- Holds the bracket of an air cylinder at the right distance from a gripper's side plate.
- Datum: the plate's outer face. The bracket's inner face must lie 24 mm out; the bracket is 12 mm thick.
- Plate and bracket share four M6 screw positions, at the corners of a rectangle 28 mm long and 34 high. They are clearance holes in the bracket and threads in the 12 mm plate.
- Behind it the plate is a web 84 mm high, which ends 38 mm from the pattern's centre on one side.
- The cylinder pushes and pulls with 750 N along the plate, 44 mm out from its face and level with the pattern's centre.
- Indoors; mass should be low. 60 a year.

The push acts 44 mm off the plate, so it tries to tip the post with 750 × 44 = 33,000 N mm. A wide foot resists that better than four separate tubes, and is one piece to fit. I saw a 26 mm length from 60 x 60 aluminium bar, 6061-T6, and mill it to 52 x 56 and 24 mm long.

About the block's edge, the far pair of screws sees some 380 N each, which is little for M6.

The section leaves 12 mm outside the screw rows along the push and 11 mm across it, and stays on the plate's web. Four 6.6 mm holes go straight through, so the same screws clamp bracket and post to the plate.

The length is what matters: both end faces must be parallel, or the cylinder binds on its pivots. So they are milled, not left as sawn. The block weighs 0.18 kg. It is drilled in a jig, tumbled and anodised.

CAD program (FreeCAD, mm):

```python
"""Cylinder post."""

import FreeCAD as App
import Part
from FreeCAD import Vector


def grid_of(xs, ys):
    return [(x, y) for x in xs for y in ys]


def both(v):
    return (-v, v)


CLEAR = {3: 3.4, 4: 4.5, 5: 5.5, 6: 6.6, 8: 9, 10: 11, 12: 13.5, 16: 17.5, 20: 22, 24: 26}
PLATE_Y, PLATE_T = 615, 12
GATE_CYLINDER_Y = -671
GATE_POST_SIZE = (52, 56)
GATE_POST_SPOTS = grid_of(both(14), both(17))
GATE_BRACKET = (12, 13)  # thickness, radius round the pivot

GATE_POST_L = -GATE_CYLINDER_Y - 8 - GATE_BRACKET[0] - PLATE_Y - PLATE_T


def make_cylinder_post():
    width, height = GATE_POST_SIZE
    post = Part.makeBox(width, height, GATE_POST_L, Vector(-width / 2, -height / 2, 0))
    holes = [Part.makeCylinder(CLEAR[6] / 2, GATE_POST_L + 2, Vector(x, y, -1)) for x, y in GATE_POST_SPOTS]
    return post.cut(holes)


result = make_cylinder_post()
Part.show(result)
```
